Covers motor and pump of a moving pipetting head. Datum: lower front corner of the head's mounting plate, on its outer left face (x right, y back, z up; mm).

- Plate: 9 thick in x, 118.5 deep, 302.5 high, with M3 threads in its top edge (y 19, 99) and back edge (z 29, 259).
- The parts inside reach x 77 and y 1; cones leave at the bottom.
- A status lamp lies behind the front: lenses 28 across at x 26 and 61, z 260; M3 threads at x 14.5 and 72.5, z 238 and 282.
- A cable chain's lug is held on the front, with M3 threads at x 48, z 186 and 202; allow 10 N. Its cables enter at x 52, z 215.
- Room while the head travels: x to 104, y from −8 to 125, z to 310.
- Wiped with 70% ethanol.
- 300 a year.

At 300 a year a mould for a box this tall wouldn't pay, so the cover is cut and folded from one sheet. Aluminium 5052, 1.52 mm thick, bends without cracking and adds little to the moving head. Powder coating stands up to wiping.

The right wall carries flanges at front, back and top. Left and bottom stay open, for the mounting plate and the cones. The upper corners are notched about 4.6 mm, so the flanges fold without meeting and need no weld.

The cover measures 92 × 122 × 304 mm, plus a lower front strip that stands 4 mm further forward and still clears the chain. Top and back lie directly on the plate's edges, where four M3 screws hold them.

The lamp's lenses show through 28.5 mm holes. The cables enter by a slot 45 × 7 mm, sized for a rubber grommet, with two small holes below it for a tie.

The model, in FreeCAD:

```python
"""Head cover.

The numbers count from the machine's origin; the brief's datum lies at (-184, 102, 341).
The finished solid is moved to the middle of HEAD's underside; there the datum lies at (-46, -59, 0).
"""

import FreeCAD as App
import Part
from FreeCAD import Vector

X, Y, Z = Vector(1, 0, 0), Vector(0, 1, 0), Vector(0, 0, 1)


class Block:
    """The room that a piece or feature takes. A piece's origin is the middle of its block's underside."""

    def __init__(self, left, right, front, back, bottom, top):
        self.left, self.right = left, right
        self.front, self.back = front, back
        self.bottom, self.top = bottom, top

    def but(self, **faces):
        same = {
            "left": self.left, "right": self.right,
            "front": self.front, "back": self.back,
            "bottom": self.bottom, "top": self.top,
        }
        return Block(**{**same, **faces})

    @property
    def size(self):
        return Vector(self.right - self.left, self.back - self.front, self.top - self.bottom)

    @property
    def middle(self):
        return Vector(self.left, self.front, self.bottom) + self.size * 0.5


def about(middle, pitch):
    return middle - pitch / 2, middle + pitch / 2


CLEAR = {3: 3.4}
SKIN = 1.52
HEAD = Block(-184, -92, 100, 222, 341, 645)
APRON = HEAD.but(front=96, top=397)
HEAD_PLATE = Block(HEAD.left, HEAD.left + 9, HEAD.front + 2, HEAD.back - SKIN, HEAD.bottom, HEAD.top - SKIN)
STATUS, LENS, LENS_PITCH = Block(-174, -107, HEAD.front + SKIN, 125, 575, 627), 28, 35
CABLE_SLOT, CABLE_SLOT_SIZE = Vector(-131.5, HEAD.front, 556), (45, 7)
TIE_HOLES = [Vector(x, HEAD.front, 543) for x in about(-112, 18)]
Z_LUG = Block(-146, -126, 72, HEAD.front, 520, 550)
HEAD_TOP_SCREWS = [Vector(HEAD_PLATE.middle.x, y, HEAD.top) for y in about(HEAD.middle.y, 80)]
HEAD_BACK_SCREWS = [Vector(HEAD_PLATE.middle.x, HEAD.back, z) for z in (370, 600)]
STATUS_SCREWS = [Vector(x, HEAD.front, z) for x in about(STATUS.middle.x, 58) for z in about(STATUS.middle.z, 44)]
Z_LUG_SCREWS = [Vector(Z_LUG.middle.x, HEAD.front + SKIN, z) for z in about(Z_LUG.middle.z, 16)]


def solid(block):
    return Part.makeBox(*block.size, Vector(block.left, block.front, block.bottom))


def drill(shape, points, way, d, depth):
    return shape.cut([Part.makeCylinder(d / 2, depth, point, way) for point in points])


def flange(shape, block, wall, edge, gauge, relief=None, ears=0):
    """Folds the block's wall inward at an edge, as long and as high as the block; ears widen it past the bend."""
    outer, relief = 2 * gauge, relief or gauge
    high, deep, long = (abs(block.size.dot(way)) for way in (wall, edge, edge.cross(wall)))
    corner = block.middle + wall * (high / 2) + edge * (deep / 2)
    turn = App.Rotation(edge * -1, wall * -1, edge.cross(wall), "ZXY")
    matrix = App.Placement(corner, turn).toMatrix()

    cuts = [
        Part.makeBox(outer, gauge, long, Vector(0, 0, -long / 2)),
        Part.makeBox(outer + gauge, gauge, relief, Vector(0, 0, -long / 2 - relief)),
        Part.makeBox(outer + gauge, gauge, relief, Vector(0, 0, long / 2)),
    ]
    leg = Part.makeBox(gauge, high - outer, long + 2 * ears, Vector(0, outer, -long / 2 - ears))
    section = Part.Face(Part.makePolygon([
        Vector(0, outer, -long / 2),
        Vector(gauge, outer, -long / 2),
        Vector(gauge, outer, long / 2),
        Vector(0, outer, long / 2),
        Vector(0, outer, -long / 2),
    ]))
    bend = section.revolve(Vector(outer, outer, 0), Z, 90)

    shape = shape.cut([cut.transformed(matrix) for cut in cuts])
    return shape.multiFuse([leg.transformed(matrix), bend.transformed(matrix)]).removeSplitter()


def slot(middle, length, width):
    """A slot along X, as a face that looks along Y."""
    r, half = width / 2, (length - width) / 2
    right, left = middle + X * half, middle - X * half
    return Part.Face(Part.Wire([
        Part.Arc(right - Z * r, right + X * r, right + Z * r).toShape(),
        Part.LineSegment(right + Z * r, left + Z * r).toShape(),
        Part.Arc(left + Z * r, left - X * r, left - Z * r).toShape(),
        Part.LineSegment(left - Z * r, right - Z * r).toShape(),
    ]))


notch, wall = 3 * SKIN, HEAD.but(left=HEAD.right - SKIN)
cover = solid(wall).fuse(solid(wall.but(front=APRON.front, top=APRON.top))).removeSplitter()
cover = flange(cover, APRON, X, Y * -1, SKIN)
cover = flange(cover, HEAD.but(bottom=APRON.top + SKIN, top=HEAD.top - notch), X, Y * -1, SKIN)
cover = flange(cover, HEAD.but(top=HEAD.top - notch), X, Y, SKIN)
cover = flange(cover, HEAD.but(front=HEAD.front + notch, back=HEAD.back - notch), X, Z, SKIN, relief=notch, ears=notch)

lenses = [Vector(x, HEAD.front, STATUS.middle.z) for x in about(STATUS.middle.x, LENS_PITCH)]
cover = drill(cover, lenses, Y, LENS + 0.5, SKIN)
cover = cover.cut(slot(CABLE_SLOT, *CABLE_SLOT_SIZE).extrude(Y * SKIN))
cover = drill(cover, TIE_HOLES, Y, CLEAR[3], SKIN)
cover = drill(cover, HEAD_TOP_SCREWS, Z * -1, CLEAR[3], 8)
cover = drill(cover, HEAD_BACK_SCREWS, Y * -1, CLEAR[3], 8)
cover = drill(cover, STATUS_SCREWS, Y, CLEAR[3], 6)
cover = drill(cover, Z_LUG_SCREWS, Y * -1, CLEAR[3], 8)

result = cover.translated(Vector(-HEAD.middle.x, -HEAD.middle.y, -HEAD.bottom))
Part.show(result)
```
